Where the supply lead enters a robot's foot, a brass M16 gland grips the lead's screen. The foot is anodised, and that layer insulates. We need a small plate between the two that gives the gland a bare metal face which stays bare for years, in a room with some damp.

Take the gland's axis as the datum. Its M16 thread passes through the plate into the foot's flat roof. Its hexagon, 19 mm across flats and 3.5 mm high, bears on the plate. The roof has three M3 threads at radius 15, at 60°, 180° and 300°, for cap screws with 5.5 mm heads. The only load is the gland's tightening and a tug on the lead. 4,000 a year.

The plate's whole job is a surface that conducts and does not corrode. Stainless 304 does this without any coating, whereas plain steel would need plating and aluminium would grow an insulating skin.

It is a flat disc, so a laser cuts it from 1.5 mm sheet with no tool to pay for. The middle hole is 16.5 mm, which clears the M16 thread by 0.25 mm all round. Three 3.4 mm holes take the M3 screws at radius 18. Their heads start 15.25 mm from the axis, and the hexagon's corners reach 11 mm, so the hexagon turns clear of them. The outside is 44 mm, which leaves 1.25 mm of plate beyond the heads.

The tool that turns the hexagon sets that radius. The heads stand 3 mm high, which leaves a spanner 0.5 mm of hexagon to grip, so the gland takes a socket. A 19 mm socket, up to 28 mm across, needs 14 mm from the axis, and with the screws at radius 15 the heads would start at 12.25 mm. At radius 18 the socket clears them by 1.25 mm, and goes on with the gland's cap nut off. The foot's designer is asked to move the roof's three threads out to radius 18 as well.

The plate's back lies on the roof, and on an anodised roof nothing sure would join it to the foot. The foot's designer is therefore also asked to mask the roof before anodising in a 42 mm circle round the gland's axis, the M3 threads included, so that the screws press the plate on bare metal. The disc reaches 1 mm beyond that circle all round, and a film of contact grease keeps the damp out of the joint.

The model is the plate alone. It lacks the roof, with its threads and its mask, and the plate fits only once those threads have moved.

CAD program (FreeCAD, mm):

```python
"""Gland plate. Gives the gland, which holds the lead's screen, a bare face on the anodised foot."""

import math
import FreeCAD as App
import Part
from FreeCAD import Vector

THREADS = {2: (0.4, 2.2, 3.8, 1.5), 2.5: (0.45, 2.7, 4.5, 2), 3: (0.5, 3.4, 5.5, 2.5), 4: (0.7, 4.5, 7, 3), 5: (0.8, 5.5, 8.5, 4), 6: (1, 6.6, 10, 5), 8: (1.25, 8.5, 13, 6)}
PLATE = 1.5
GLAND_D, GLAND_PLATE_R, GLAND_SCREW_R, GLAND_SCREWS = 16, 22, 18, (60, 180, 300)  # the screws' heads clear a socket on the gland; the disc covers the roof's masked circle


def polar(r, angle, z=0):
    return Vector(r * math.cos(math.radians(angle)), r * math.sin(math.radians(angle)), z)


plate = Part.makeCylinder(GLAND_PLATE_R, PLATE)
plate = plate.cut(Part.makeCylinder(GLAND_D / 2 + 0.25, PLATE))
for angle in GLAND_SCREWS:
    plate = plate.cut(Part.makeCylinder(THREADS[3][1] / 2, PLATE, polar(GLAND_SCREW_R, angle)))

result = plate
Part.show(result)
```
